- Closes one end of a ceiling fan filter unit's housing and keeps the air in above the filter.
- Datum: outer face x = 0, x inward; housing foot z = 0; mid-width y = 0.
- Shell: 573 mm between walls, roof underside at z = 193. Its feet, 1 mm thick, turn inward and leave 535 mm between them. It has 3.4 mm holes at x = 8.5: z = 10, 68, 126, 184 in the walls; y = ±55, ±165, ±275 in the roof.
- Foam gasket below, x = 2.5 to 10.5: needs a flat seat level with those feet.
- Air ledge inside: 3.4 mm holes at z = 24, y = 0, ±230.
- Retaining plate outside: M3 screws at z = 8, y = 0, ±140, undone at filter changes. At worst the 6 kg filter hangs from it, 60 N.
- Wiped with alcohol; no silicone.
- 4,000 a year.

The panel must slide into the shell, complete the gasket's seat and hold threads for the retaining plate. I cut and fold it from 1 mm 304, which takes alcohol without a coating.

All four edges turn inward by 20 mm. The panel is 572.6 mm wide, so it has 0.2 mm of play at each wall. The top and side flanges take 3.2 mm rivets in the shell's holes.

The bottom flange is 534.4 mm long and fills the space between the shell's feet, with 0.3 mm left at each end. Its bend has an outside radius of 2 mm, so the seat is flat before the gasket starts at 2.5 mm. Beside this flange, the web stands on the shell's feet.

The space between the shell's feet and roof is 192 mm high, and a panel of that height would jam at a small folding error. So mine measures 191.7 mm from the web's foot to the top flange, which lies at z = 192.7 and has 0.3 mm of play under the roof; the rivets then draw the roof onto it.

The side flanges stop 2.5 mm short of the top and bottom, which keeps the folds apart. Polyurethane sealant fills these notches and the 0.3 mm gaps beside the bottom flange, and runs along the joints where the web stands on the shell's feet and the laps with the shell's walls and roof.

A 1 mm sheet is too thin for an M3 thread that is used again and again, so 4.2 mm holes take clinch nuts. Each carries 60/3 = 20 N.

The part in FreeCAD (millimetres):

```python
"""End panel."""

import FreeCAD as App
import Part
from FreeCAD import Vector

T = 1
RELIEF, GAP, NEST = 2.5, 0.3, 0.2  # corner notches, butt joints and play under the roof, and the play a side of what slides into the shell
RIVET_HOLE = 3.4
CLINCH_M3_HOLE = 4.2
LENGTH, WIDTH, HEIGHT, FLANGE = 1175, 575, 194, 20
INSIDE = WIDTH / 2 - T
NESTED = INSIDE - NEST
SEAM_X = LENGTH / 2 - 8.5
SEAM_ZS = [10 + 58 * i for i in range(4)]
SEAM_YS = [110 * (i - 2.5) for i in range(6)]
LEDGE_RIVET_Z = 24
LEDGE_YS = (-230, 0, 230)
RETAINER_SCREW_Z = 8
RETAINER_SCREWS = [(140 * i, RETAINER_SCREW_Z) for i in (-1, 0, 1)]


def rounded(points, r):
    """Edges of an open path with square corners, each rounded to r."""
    edges, start = [], points[0]
    for a, c, b in zip(points, points[1:], points[2:]):
        before, after = (a - c).normalize() * r, (b - c).normalize() * r
        middle = c + before + after - (before + after).normalize() * r
        edges.append(Part.LineSegment(start, c + before).toShape())
        edges.append(Part.Arc(c + before, middle, c + after).toShape())
        start = c + after
    return edges + [Part.LineSegment(start, points[-1]).toShape()]


def folded(corners, along, t=T, radius=None):
    """Sheet with square bends, through its outside corners, anticlockwise about the direction it is extruded along."""
    outer, radius = [Vector(*c) for c in corners], radius or 2 * t
    normal = Vector(along).normalize() * t
    inward = [normal.cross((b - a).normalize()) for a, b in zip(outer, outer[1:])]
    inner = [c + before + after for c, before, after in zip(outer, [Vector(), *inward], [*inward, Vector()])]
    edges = rounded(outer, radius)
    edges.append(Part.LineSegment(outer[-1], inner[-1]).toShape())
    edges += rounded(inner[::-1], radius - t)
    edges.append(Part.LineSegment(inner[0], outer[0]).toShape())
    return Part.Face(Part.Wire(edges)).extrude(along)


def holes(points, axis, d=RIVET_HOLE):
    """Holes along an axis, through every wall."""
    return [Part.makeCylinder(d / 2, LENGTH, Vector(*p) - axis * (LENGTH / 2), axis) for p in points]


top, half, foot = HEIGHT - T - GAP, NESTED - RELIEF, WIDTH / 2 - FLANGE - GAP
back = folded([(FLANGE, half, top), (0, half, top), (0, half, RELIEF)], Vector(0, -2 * half, 0))
bottom = folded([(0, foot, FLANGE), (0, foot, 0), (FLANGE, foot, 0)], Vector(0, -2 * foot, 0))
sides = folded(
    [(FLANGE, NESTED, RELIEF), (0, NESTED, RELIEF), (0, -NESTED, RELIEF), (FLANGE, -NESTED, RELIEF)],
    Vector(0, 0, top - 2 * RELIEF),
)
# toes on the shell's feet
toes = [Part.makeBox(T, half - foot - T, RELIEF, Vector(0, y, T)) for y in (-half, foot + T)]
panel = back.multiFuse([bottom, sides, *toes]).removeSplitter()

cutters = holes([(LENGTH / 2 - SEAM_X, 0, z) for z in SEAM_ZS], Vector(0, 1, 0))
cutters += holes([(0, y, LEDGE_RIVET_Z) for y in LEDGE_YS], Vector(1, 0, 0))
cutters += holes([(0, y, z) for y, z in RETAINER_SCREWS], Vector(1, 0, 0), CLINCH_M3_HOLE)
cutters += [Part.makeCylinder(RIVET_HOLE / 2, T, Vector(LENGTH / 2 - SEAM_X, y, top - T)) for y in SEAM_YS]

result = panel.cut(cutters)
Part.show(result)
```
